The ball-shaped shield of a small wafer prober has a flat floor and, above it, a fixed rear shell with a hinged cover. This part closes the gap between floor and shell at the back and sides. Heights are from the floor's upper face, radii from the ball's vertical axis.

- Floor edge, 5052 aluminium: an arc of 215.2 mm radius over 172° behind, then a straight side 285 mm long at each end, tangent to the arc.
- Rear shell, 5052 aluminium: a level lower rim at 90 mm, from 211.7 to 215.5 mm radius, over 180° behind, so 4° past the floor's arc at each end.
- Shell and cover together weigh 6 kg and rest on this part.
- The cover's lower edge swings past at 97 mm and must not touch.
- The front stays open for the operator's hands.
- Both joints must conduct, to keep out electrical pick-up.
- Needed: 40 a year.

Floor and shell are both 5052, so the wall is 5052-H32 too and is welded to them; the welds also carry the earth. It is laser-cut flat from 2 mm sheet as one strip, about 1.2 m long, and its middle is rolled.

The rolled part runs from 213.2 to 215.2 mm radius. Its upper edge therefore lies wholly under the shell's rim, with the outside flush with the floor. Strength does not decide the thickness: 6 kg is 59 N, and over 673 x 2 mm of edge that averages 0.04 MPa.

Behind, the wall is 90 mm high to meet the rim, which leaves 7 mm below the passing cover. Along the straight sides the upper edge stays level for the first 16 mm and then slopes down evenly to 40 mm at the front, so the gap to the cover grows from there.

The level start is for the shell's rim, which runs on over the first 15 mm of each straight side. An edge that sloped right from the end of the arc would fall away from the rim by up to 2.6 mm there, and leave a wedge open at each end of the weld.

The model, in build123d:

```python
"""Tray wall."""

from build123d import *

SHEET = 2
BALL_Z = 248
BALL_CUT = 156
TRAY_R, APRON, FLARE, WALL_FRONT = 215.2, 285, 4, 40
WALL_H = BALL_Z - BALL_CUT - SHEET
LEVEL = 16  # the shell's rim runs on over the first 15 of each straight side

with BuildPart() as wall:
    with BuildSketch(Plane.XZ.rotated((0, 0, FLARE))), Locations((TRAY_R - SHEET, 0)):
        Rectangle(SHEET, WALL_H, align=Align.MIN)
    revolve(axis=Axis.Z, revolution_arc=90 - FLARE)
    with BuildSketch(Plane.YZ.rotated((0, 0, FLARE)).offset(TRAY_R - SHEET)):
        Polygon((0, 0), (0, WALL_H), (-LEVEL, WALL_H), (-APRON, WALL_FRONT), (-APRON, 0), align=None)
    extrude(amount=SHEET)
    mirror(about=Plane.YZ)

result = wall.part
```
